Two 30 g arc magnets are glued into the 40 mm bore of a motor housing, and this part must push them apart, each against a fixed stop at its far edge, while the glue cures and afterwards under vibration. It works in the 50 degree gap between their near edges, which are radial, 5 mm thick, 32 mm long and 16.9 mm apart at the outer corners. A 29 mm rotor spins inside and a fan begins 1.7 mm behind the magnets; the part goes in from that end, 200,000 times a year.

A hairpin of 1.2 mm spring steel wire is enough: it needs only bending, and it can be pushed in from the open end. Its legs are made to stand wider than the gap, so they press outward once squeezed in. The model shows this free shape, which is the one to bend. Parallel legs 15.6 mm apart, only 0.3 mm wider than they lie when fitted, would push with only about 0.4 N. So the legs are splayed by 18 degrees in all, and their tips stand 21 mm apart between centres. The bend is no wider than the fitted spring, so that the legs press near their tips. Squeezed in, they push with about 7 N, at a bending stress of about 1,100 MPa, which spring steel wire of this size bears.

Fitted, the two 18 mm legs lie 15.3 mm apart, each in the corner between a magnet's edge and the housing wall. The corner keeps them from moving inward. A half circle of 7.7 mm radius joins them in the same flat plane. That plane lies 17.8 mm from the motor's axis, so the wire comes no nearer than 17.2 mm and clears the rotor by 2.7 mm. Fitted, the whole spring is 26.3 mm long and stays within the magnets' 32 mm, away from the fan.

The model, in OpenSCAD:

```openscad
// Magnet spring, drawn free, as it is bent: its legs are splayed, 21 mm apart at the tips.

$fn = 96;
eps = 0.01;

CAN_R = 22.5;
WALL = 2.5;
BORE_R = CAN_R - WALL;
MAGNET_ARC = 130;
CLIP_WIRE = 1.2;
CLIP_LEG = 18;  // straight length when fitted
CLIP_FREE = 18;  // angle between the free legs

CLIP_ANGLE = 90 - MAGNET_ARC / 2 - 1.77;  // the fitted legs touch the magnets' edges
CLIP_R = (BORE_R - CLIP_WIRE / 2) * sin(CLIP_ANGLE);

SPLAY = CLIP_FREE / 2;
FREE_LEG = CLIP_LEG + CLIP_R * SPLAY * PI / 180;  // what the open bend lacks of a half circle is straight
ROOT_Y = CLIP_R * cos(SPLAY);
ROOT_Z = FREE_LEG * cos(SPLAY);
TIP_Y = ROOT_Y + FREE_LEG * sin(SPLAY);

module leg() {
    translate([0, TIP_Y, 0])
        rotate([SPLAY, 0, 0])  // square to the leg
            cylinder(d = CLIP_WIRE, h = FREE_LEG + eps);
}

module bend() {
    translate([0, 0, ROOT_Z - CLIP_R * sin(SPLAY)])
        rotate([90, 0, 90])
            rotate([0, 0, SPLAY])
                rotate_extrude(angle = 180 - CLIP_FREE)
                    translate([CLIP_R, 0])
                        circle(d = CLIP_WIRE);
}

module spring() {
    union() {
        leg();
        mirror([0, 1, 0]) leg();
        bend();
    }
}

spring();
```
